A small mapping aircraft has a front hatch of 0.8 mm sheet, latched at its rear; this part is fixed under its front end, holds that end down against about 4 N of suction by reaching under the pod's foam lip, and stops the hatch creeping forward. Take the lower edge of the lip, on the centre line, as datum: the lip's underside runs forward and down at 26 degrees, the hatch's underside is 5.7 mm above the datum and climbs to 11.6 mm at 14 mm aft, and the opening's straight front edge is 38 mm wide. To come off, the hatch slides 3.8 mm aft while it rises 3.2 mm, then lifts straight up; we need 200 a year, for outdoor use in strong sun.

The part has to hook under the lip, yet leave it within a 3.8 mm slide. I let it reach about 2.7 mm under the foam, so it is 1 mm clear when the slide ends. Its stem stands about 0.3 mm from the lip's edge, which stops any further creep.

The top of the hook starts 1 mm under the lip and ends 2 mm under it. That makes it fall at about 39 degrees, close to the hatch's own 40 degree climb, so it doesn't catch on the way out.

The upper face follows the hatch's underside for about 11 mm of its length, over a width of 16 mm, for glue. ASA stands the sun. It is printed on its side so that the layers run round the hook and the load doesn't peel them apart.

CAD program (CadQuery, mm):

```python
"""Hatch tongue. Its stem stands against the foam lip, so the latched hatch can't creep forward; its top falls away as steeply as the hatch climbs when it is slid off.

Drawn in the aircraft's axes: X to starboard, Y forward, Z up. The brief's datum, the lower edge of the lip, lies at x = 0, y = 90.15, z = 7.3."""

import cadquery as cq

FAR = 100
STATIONS = (0, 0.07, 0.2, 0.38, 0.56, 0.74, 0.9, 0.99)
POD_LINES = [
    (0, 126, -30, -452, (10, 29, 48, 59, 53, 43, 49, 68.5), (50, 62, 62, 64, 56, 40, 19, 12.5)),
    (15, 124, -30, -451, (10, 29, 48, 58, 52, 42, 47, 65.5), (50, 62, 62, 64, 56, 40, 19, 12.5)),
    (30, 117, -29, -446, (9, 28, 46, 55, 49, 39, 41, 59.5), (49, 61, 61, 63, 54, 38, 18, 11.5)),
    (45, 105, -27, -431, (8, 25, 42, 50, 45, 35, 34, 49), (47, 58, 58, 60, 50, 34, 15, 9)),
    (60, 88, -24, -402, (6, 20, 36, 44, 40, 31, 27, 33), (41, 52, 52, 53, 43, 28, 13, 6)),
    (75, 66, -19, -383, (5, 15.5, 30, 39, 35, 25, 19, 19.5), (32, 41, 42, 42, 33, 20, 9, 3.5)),
    (90, 39, -11, -371, (6.5, 13.5, 28, 34, 28, 17, 11.5, 10.5), (21, 26.5, 29, 28.5, 21, 13, 6, 2)),
    (105, 12, -3, -364, (8, 13.5, 27, 31.5, 21.5, 9, 5, 6.5), (12.5, 16, 20.5, 20, 14, 7.5, 4, 0.5)),
    (120, 0, 0, -361, (9.5, 17, 28.5, 29.5, 16.5, 3, 2.5, 5.5), (8.5, 13, 18.5, 17.5, 12, 6.5, 3.5, 0)),
]
EDGE = 1.6  # half the trailing edge, the least that foam fills
ROOT_REFLEX = 2
DECK_WALL = 6.5
FRONT_OPENING = [(20, 90), (49, 79), (62, 50), (62, -124)]
SHELL = 0.8
TONGUE_W, TONGUE_PLAY, TONGUE_BITE, TONGUE_GAPS = 16, 0.1, 3, (1, 2)  # the gaps under the foam lip, at its stem and its tip


def pod_skin():
    sections = []
    for side, rows in ((-1, POD_LINES[:0:-1]), (1, POD_LINES)):
        for x, nose, droop, tail, deck, belly in rows:
            at = lambda f, z: cq.Vector(side * x, nose + (tail - nose) * f, z)
            sections.append(cq.Wire.assembleEdges([
                cq.Edge.makeBezier([at(0, droop), *map(at, STATIONS, deck), at(1, ROOT_REFLEX + EDGE)]),
                cq.Edge.makeLine(at(1, ROOT_REFLEX + EDGE), at(1, ROOT_REFLEX - EDGE)),
                cq.Edge.makeBezier([at(1, ROOT_REFLEX - EDGE), *[at(f, -h) for f, h in zip(STATIONS, belly)][::-1], at(0, droop)]),
            ]))
    return cq.Solid.makeLoft(sections)


skin = pod_skin()


def deck_z(x, y):
    line = cq.Edge.makeLine(cq.Vector(x, y, -FAR), cq.Vector(x, y, FAR))
    return max(v.Z for v in line.intersect(skin).Vertices())


stem = FRONT_OPENING[0][1] - TONGUE_PLAY
root, tip = [(y, deck_z(0, y) - DECK_WALL - gap) for y, gap in zip((stem, stem + TONGUE_BITE), TONGUE_GAPS)]
top = deck_z(0, stem - 14) - SHELL - 1.2

result = (
    cq.Workplane("YZ")
    .polyline([(stem - 14, top), (stem - 14, top - 3), (stem - 4, 10), (stem - 4, tip[1] - 2), (tip[0], tip[1] - 2), tip, root, (stem, top)])
    .close()
    .extrude(TONGUE_W / 2, both=True)
    .intersect(cq.Workplane(obj=skin).translate((0, 0, -(SHELL + 0.05))))
)
```
